- Leads gas and water from a vacuum pump's outlet into its separator tank.
- Datum: the centre of the upper face of the gasket on the pump's outlet flange, which faces up. The tank's flange is upright; the near face of its gasket is centred 95 mm higher and 80 mm to the rear.
- Both mating flanges are 120 mm across, with four 10 mm holes on a 100 mm circle, at 45° to the pipe's plane. Bores are 50 and 53 mm; thicknesses 14 mm at the pump and 15 mm at the tank.
- Each joint has a gasket 1.5 mm thick when tight, and M8 x 40 bolts with 2 mm spring washers and 6.8 mm nuts.
- The flow is a fast mix of air and water, near atmospheric pressure.
- 150 a year.

The tank's joint is only 80 mm to the rear. A long-radius weld bend of 76 mm with a 15 mm flange would be 11 mm too long. A grey iron casting can bend as tightly as needed: the centre line has a 55 mm radius, leaving 40 mm straight at the pump and 25 mm at the tank for the flanges.

The bore is 50 mm throughout, cored, so the water meets no step inside it. Outside it is 62 mm; the 6 mm wall is for sound casting and wear, as there is hardly any pressure.

Flange thickness follows from the bolts. At the tank, 14 + 1.5 + 15 + 2 + 6.8 = 39.3 mm, just inside 40, so the flanges are 14 mm under the heads. Their backs slope with the foundry draft, so flat seats are cut there for the bolts. Both faces are milled, which also sets them square to each other, and the holes are drilled from those faces.

The model, in FreeCAD:

```python
"""Discharge elbow."""

from math import cos, radians, sin, tan

import FreeCAD as App
import Part
from FreeCAD import Vector

RIGHT = Vector(1, 0, 0)


def ring_of(radius, count, start=45, centre=(0, 0)):
    turns = [radians(start + 360 * k / count) for k in range(count)]
    return [(centre[0] + radius * cos(a), centre[1] + radius * sin(a)) for a in turns]


FLANGE_D = 120
FLANGE_PCD = 100
FLANGE_T = 14
FLANGE_HOLE = 10
GAS_BORE = 50
FLANGE_BOLTS = ring_of(FLANGE_PCD / 2, 4)
SPOT_D, SPOT_DEPTH, SPOT_W = 80, 1.5, 6  # scallops that a disc cutter leaves as bolt seats behind a cast flange
SPOTS = ring_of(SPOT_D, 4)

ELBOW_RISE, ELBOW_REACH, ELBOW_R, ELBOW_D = 95, 80, 55, 62
ELBOW_FACES = [
    App.Placement(Vector(0, 0, 0), App.Rotation(RIGHT, 180)),
    App.Placement(Vector(0, ELBOW_REACH, ELBOW_RISE), App.Rotation(RIGHT, -90)),
]


def bend_path(rise, radius, reach):
    """A pipe's centre line: up z, then round a bend toward y."""
    bend_start = Vector(0, 0, rise - radius)
    bend_mid = Vector(0, radius * (1 - cos(radians(45))), rise - radius + radius * sin(radians(45)))
    bend_end = Vector(0, radius, rise)
    return Part.Wire([
        Part.LineSegment(Vector(0, 0, 0), bend_start).toShape(),
        Part.Arc(bend_start, bend_mid, bend_end).toShape(),
        Part.LineSegment(bend_end, Vector(0, reach, rise)).toShape(),
    ])


def piped(path, d):
    profile = Part.Wire([Part.makeCircle(d / 2)])
    return path.makePipeShell([profile], True, False, 1)


def cast_flange():
    """A pipe flange behind the XY plane, drafted along x, with its bolt seats and holes."""
    reach = FLANGE_D / 2 + 1
    back, lean = -FLANGE_T - SPOT_DEPTH, reach * tan(radians(1.1))
    seats = [Part.makeCylinder(SPOT_D / 2, SPOT_W, Vector(x, y, -FLANGE_T - SPOT_W)) for x, y in SPOTS]
    holes = [Part.makeCylinder(FLANGE_HOLE / 2, 2 * FLANGE_T, Vector(x, y, -2 * FLANGE_T)) for x, y in FLANGE_BOLTS]
    outline = [(-reach, back + lean), (0, back), (reach, back + lean), (reach, 0), (-reach, 0)]
    profile = Part.makePolygon([Vector(x, -reach, z) for x, z in outline + outline[:1]])
    blank = Part.Face(profile).extrude(Vector(0, 2 * reach, 0))
    disc = Part.makeCylinder(FLANGE_D / 2, 4 * FLANGE_T, Vector(0, 0, -2 * FLANGE_T))
    return blank.common(disc).cut(seats).cut(holes)


path = bend_path(ELBOW_RISE, ELBOW_R, ELBOW_REACH)
flange = cast_flange()

elbow = piped(path, ELBOW_D)
for face in ELBOW_FACES:
    elbow = elbow.fuse(flange.transformed(face.toMatrix()))
elbow = elbow.cut(piped(path, GAS_BORE))

result = elbow.removeSplitter()
Part.show(result)
```
